The seal wanted here closes the air space of a pipette round its moving piston. A leak makes the liquid drip, and drag is felt by the thumb.

- Piston: 4.5 mm, polished steel, sliding up to 15.2 mm hundreds of times a day. It is returned by a spring that gives only 4 N at the top, so drag should be near 1 N.
- Recess in the shaft: 10.2 mm across and 1.0 mm deep. Its floor is the datum.
- Pocket below the recess: 7.2 mm across at the datum, narrowing to 6.8 mm, and 1.8 mm deep. Below it is the air that moves the liquid, within about 0.05 bar of the room's pressure.
- Retainer: a flat, hard ring with a 4.7 mm bore that closes the recess from above.

The joint with the shaft must be tight too. Sample vapour, ethanol, silicone grease and steam at 121 °C all reach the seal. Users take it out for cleaning. Production is 40,000 pipettes a year, with one seal each.

Two places have to be tight, and they need different pressures: firm against the shaft, light on the piston. So the seal has a thick clamped flange and a thin free lip. I compression-mould it in FKM, which suits the steam, vapour and silicone grease.

- **Flange:** 1.2 mm thick in the 1.0 mm recess, a 17% squeeze. At 9.4 mm across it leaves a ring of 12 mm³ in the recess, and the squeeze displaces about 9 mm³.
- **Lip:** it hangs 1.5 mm into the pocket, with a 4.26 mm bore. That stretches it by 0.24/4.26 = 5.6% on the piston. The full press covers only 0.4 mm of height, which keeps drag low. I estimate 1 N, to be tested.
- **Direction:** the lip points toward the working air, so pressure during dispensing pushes it onto the piston.
- **Clearance:** the flange's own bore is 5.1 mm or more, so squeezing it doesn't grip the piston.
- **Parting:** at the flange's rim and the lip's end, with flash away from the sealing faces.

The part in CadQuery (millimetres):

```python
"""Seal."""

import cadquery as cq

PISTON_D = 4.5
SEAL_R = 4.7
SEAL_T = 1.2
LIP_H = 1.5
LIP_PRESS = 0.12

lip = PISTON_D / 2 - LIP_PRESS
seal = (
    cq.Workplane("XZ")
    .moveTo(lip, -LIP_H)
    .lineTo(lip + 0.8, -LIP_H)
    .lineTo(3.45, 0)
    .lineTo(SEAL_R - 0.4, 0)
    .tangentArcPoint((SEAL_R, 0.4), relative=False)
    .lineTo(SEAL_R, SEAL_T - 0.4)
    .tangentArcPoint((SEAL_R - 0.4, SEAL_T), relative=False)
    .lineTo(2.85, SEAL_T)
    .lineTo(2.55, 0)
    .lineTo(lip, 0.4 - LIP_H)
    .close()
    .revolve(360, (0, 0, 0), (0, 1, 0))
)

result = seal
```
